Our drill press comes with a vise, and this is its fixed half. Heights are from the table it stands on.

- Table: two M10 bolts with 20 mm washers hold the vise. They slide in diagonal slots, 60 to 130 mm apart.
- Sliding jaw: 80 mm wide, it rides at 26 mm. Its tongue, 25.8 mm wide, reaches 18 mm back from its face and 8.1 mm down. A keeper plate under the tongue, 42 mm wide, holds the jaw down; its screw's head reaches down to 8 mm.
- Screw: Tr14 x 3, axis at 35 mm, turning in this part and pushing the jaw.
- Jaw plates: one on each jaw, 80 x 18 x 3 mm, top edge at 47 mm. Ours takes two M4 screws 56 mm apart, at 40 mm.

The vise opens 80 mm between the plates and clamps with 2,000 N, at worst along the top edge. Chips and oil get everywhere. Plan for 10,000 a year.

Clamping tries to spread the jaw and the screw's nut apart, so both belong in one stiff piece. I cast it in grey iron over a core, then mill sole, ways and jaw. The iron also takes the thread directly.

The ways are 8 mm thick where the keeper runs. The jaw's tongue is 8.1 mm deep, which leaves 0.1 mm of play over the keeper. The slot between them is 26 mm wide and ends where the tongue stops at 80 mm of opening. Below, the body is hollow for the keeper and its screw.

The fixed jaw tapers from about 12.5 mm thick just above the ways to 9 mm at the top. With 2,000 N on its top edge, the foot sees 2,000 x 20 / (80 x 12.5² / 6) = 19 MPa.

The screw's boss is 29 mm across and holds six turns of thread: 2,000 / (6 x π x 12.5 x 1.5) = 5.7 MPa on the flanks.

Four slots in the 7 mm flanges, 11 mm wide and 59 mm long, cover the whole range of bolt spacings.

The part in build123d (millimetres):

```python
"""Vise body."""

from math import cos, radians, sin, tan
from build123d import *

X, Y, Z = Vector(1, 0, 0), Vector(0, 1, 0), Vector(0, 0, 1)
CUT = Mode.SUBTRACT
DRAFT = 2
CAST_R = 2.5
BLEND = 2
STOCK = 2
VISE_L = 155
VISE_W = 80
VISE_FLANGE = (137, 7)
VISE_SLOT_X, VISE_SLOT_Y, VISE_SLOT = 55, 41, (59, 11)
VISE_R, VISE_EDGE, VISE_ROOM, VISE_TUNNEL = 3, 1, (68, 141, 5), (46, 2, 5)  # the tunnel under both ends: width, height, slope
WAY_H, WAY_END, WAY_RAMP, WAY_STEP, WAY_T, WAY_GAP = 26, -50, 8, 2.5, 8, 26
JAW_H, JAW_FACE, JAW_TOP, JAW_T, JAW_PAD, JAW_GAP, VISE_OPENING = 47, 62.5, 9, 14, (30, 6), 48, 80
JAW_PLATE_T = 3
JAW_SCREW_X = 28
JAW_SCREW_H = 40
JAW_BACK = -JAW_T - JAW_PAD[1]
TONGUE_L = 18
WAY_R = 4
WAY_SLOT = (JAW_FACE - 2 * JAW_PLATE_T - VISE_OPENING - TONGUE_L, JAW_FACE - 1.5)
KEEPER_WAY = (46, 8)
KEEPER_RUN = (WAY_SLOT[0] - WAY_R, WAY_SLOT[1])
VISE_SCREW_H, VISE_BOSS, VISE_SCREW_D, VISE_LEAD = 35, (29, 19), 14, 3  # Tr14 x 3
VISE_THREAD = (4, 124)
NUT_GAP = (14.5, 1.1)
NUT_START = JAW_FACE - 2 * JAW_PLATE_T - JAW_GAP + JAW_BACK - VISE_THREAD[0] - 22.5 * VISE_LEAD


def polar(r, angle, z=0):
    return Vector(r * cos(radians(angle)), r * sin(radians(angle)), z)


def at(origin, way=Z, x_dir=None):
    """A place whose z axis points along way."""
    return Plane(origin, x_dir or (Y if abs(way.X) > 0.999 else X - way * way.X), way).location


def boss(start, way, d, length, taper=0, mode=Mode.ADD):
    with BuildSketch(Plane(at(start, way))) as disc:
        Circle(d / 2)
    extrude(disc.sketch, length, taper=taper, mode=mode)


def drill(start, way, d, depth):
    boss(start, way, d, depth, mode=CUT)


def block(xs, ys, zs, r=0, along=Axis.Z, mode=Mode.ADD):
    """A box between limits; its edges along one axis (or all, with None) are rounded."""
    with BuildPart() as box:
        with Locations((sum(xs) / 2, sum(ys) / 2, sum(zs) / 2)):
            Box(*(abs(b - a) for a, b in (xs, ys, zs)))
        if r:
            fillet(box.edges().filter_by(along) if along else box.edges(), r)
    add(box.part, mode=mode)


def pad(centre, length, width, r, height, taper=0, way=Z, mode=Mode.ADD):
    """A rounded rectangle, extruded with draft."""
    with BuildSketch(Plane(at(centre, way))) as outline:
        RectangleRounded(length, width, r)
    extrude(outline.sketch, height, taper=taper, mode=mode)


def prism(plane, points, span, r=0, mode=Mode.ADD, taper=0):
    """A polygon, extruded between two distances from its plane."""
    with BuildSketch(plane.offset(min(span))) as outline:
        Polygon(*points, align=None)
        if r:
            fillet(outline.vertices(), r)
    extrude(outline.sketch, max(span) - min(span), dir=plane.z_dir, taper=taper, mode=mode)


def hollow_corners(part, hollow=True):
    """The edges along which two faces meet in an inside corner, or else in an outside one."""
    normals = {}
    for face in part.faces():
        for edge in face.edges():
            normals.setdefault(edge, []).append(face.normal_at(edge @ 0.5))
    return ShapeList(edge for edge, n in normals.items() if n[0].dot(n[-1]) < 0.95 and part.is_inside(edge @ 0.5 + (n[0] - n[-1]) / 20) == hollow)


def wide(width, middle=0):
    return (middle - width / 2, middle + width / 2)


def helical_groove(section, radius, lead, turns, left=False, place=Location()):
    """Cuts a thread along z, turn by turn, from its (radius, z) section."""
    with BuildPart() as turn:
        with BuildLine():
            Helix(lead, lead, radius, center=(0, 0, sum(z for _, z in section) / len(section)), lefthand=left)
        with BuildSketch(Plane.XZ):
            Polygon(*section, align=None)
        sweep(is_frenet=True)
    for k in range(turns):
        add(place * Pos(0, 0, k * lead) * turn.part, mode=CUT)


def trapezoid_gap(floor_d, floor_w, mouth_d, middle):
    """The groove of a 30 degree thread, as (radius, z) points."""
    mouth_w = floor_w + abs(mouth_d - floor_d) * tan(radians(15))
    return [(d / 2, middle + w / 2) for d, w in ((floor_d, -floor_w), (mouth_d, -mouth_w), (mouth_d, mouth_w), (floor_d, floor_w))]


def vise_outside():
    """As cast, with stock on sole, ways and jaw. Origin: the middle of the finished sole; the fixed jaw stands toward +y."""
    end, (flange_w, flange_t), (boss_d, boss_l), s, deck = VISE_L / 2, VISE_FLANGE, VISE_BOSS, STOCK, WAY_H - WAY_STEP
    with BuildPart() as body:
        half = [(flange_w / 2, -s), (flange_w / 2 - 0.5, flange_t), (VISE_W / 2 + 0.5, flange_t), (VISE_W / 2 - 0.4, JAW_H + s)]
        prism(Plane.XZ, half + [(-x, z) for x, z in half[::-1]], wide(2 * VISE_L))
        fillet(body.edges().filter_by(Axis.Y).group_by(Axis.Z)[1], BLEND)
        side = [(-VISE_L, -s), (VISE_L, -s), (VISE_L, WAY_H), (end - 1, WAY_H), (end - 2.5, WAY_H + 1), (JAW_FACE + JAW_TOP - 0.4, JAW_H + s), (JAW_FACE - s, JAW_H + s),
                (JAW_FACE - s - 1, WAY_H + s), (WAY_END + WAY_RAMP, WAY_H + s), (WAY_END, deck), (-VISE_L, deck)]
        prism(Plane.YZ, side, wide(2 * flange_w), mode=Mode.INTERSECT)
        with BuildPart():
            with BuildSketch(Plane.XZ):
                with BuildLine():
                    near, far = (Y * VISE_SCREW_H + polar(boss_d / 2, angle) for angle in (DRAFT, 180 - DRAFT))
                    foot = near.X + near.Y * tan(radians(DRAFT))
                    ThreePointArc(near, (0, VISE_SCREW_H + boss_d / 2), far)
                    Polyline(far, (-foot, 0), (foot, 0), near)
                make_face()
            extrude(amount=VISE_L)
            prism(Plane.YZ, [(0, 0), (boss_l + 1 - end, 0), (boss_l - 1 - end, 2 * VISE_SCREW_H), (0, 2 * VISE_SCREW_H)], wide(VISE_W), mode=CUT)
        fillet(hollow_corners(body.part).filter_by(lambda edge: edge.center().Y < WAY_END - 1 or 0 < edge.center().Y < JAW_FACE), BLEND)
        pad((0, 0, -s), 2 * flange_w, VISE_L + 1, VISE_R, 2 * VISE_SCREW_H, DRAFT, mode=Mode.INTERSECT)
        fillet(body.faces().sort_by(Axis.Y)[0].edges().sort_by(Axis.Z)[1:], VISE_EDGE)
        with BuildSketch(Plane.XY.offset(-s)):
            with GridLocations(2 * VISE_SLOT_X, 2 * VISE_SLOT_Y, 2, 2):
                SlotOverall(*VISE_SLOT, rotation=90)
        extrude(amount=flange_t + s, taper=-DRAFT, mode=CUT)
        pad((0, sum(WAY_SLOT) / 2, flange_t), WAY_GAP - 2 * s - 1, WAY_SLOT[1] - WAY_SLOT[0] - 2 * s - 1, WAY_R, WAY_H + s - flange_t, -DRAFT, mode=CUT)
        pad((0, sum(WAY_SLOT) / 2, WAY_H + s), WAY_GAP - 2 * s + 1, WAY_SLOT[1] - WAY_SLOT[0] - 2 * s + 1, WAY_R, WAY_H, -DRAFT, mode=CUT)
    return body.part


def vise_room():
    """The hollow underside"""
    with BuildPart() as room:
        pad((0, 0, -STOCK), *VISE_ROOM, WAY_H - WAY_T, DRAFT)
        fillet(room.edges().group_by(Axis.Z)[-1], CAST_R)
        pad((0, 0, -STOCK), VISE_TUNNEL[0], VISE_L + 4 * BLEND, BLEND, STOCK + VISE_TUNNEL[1], VISE_TUNNEL[2])
    return room.part


with BuildPart() as body:
    add(vise_outside())
    add(vise_room(), mode=CUT)
    block(wide(2 * VISE_W), wide(2 * VISE_L), (0, JAW_H + VISE_BOSS[0]), mode=Mode.INTERSECT)
    block(wide(2 * VISE_W), (WAY_END, JAW_FACE), (WAY_H, JAW_H), mode=CUT)
    block(wide(2 * VISE_W), (WAY_END, VISE_L), (JAW_H, JAW_H + STOCK), mode=CUT)
    block(wide(WAY_GAP), WAY_SLOT, (0, WAY_H), WAY_R, mode=CUT)
    block(wide(KEEPER_WAY[0]), KEEPER_RUN, (0, WAY_H - WAY_T), KEEPER_WAY[1], mode=CUT)
    drill((0, -VISE_L / 2, VISE_SCREW_H), Y, VISE_SCREW_D - VISE_LEAD, VISE_BOSS[1] + 1)
    gap = trapezoid_gap(*NUT_GAP, VISE_SCREW_D - VISE_LEAD - 0.4, 0)
    helical_groove(gap, VISE_SCREW_D / 2, VISE_LEAD, 9, place=at((0, NUT_START, VISE_SCREW_H), Y))
    for x in (-JAW_SCREW_X, JAW_SCREW_X):
        drill((x, JAW_FACE, JAW_SCREW_H), Y, 4, JAW_T)

result = body.part
```
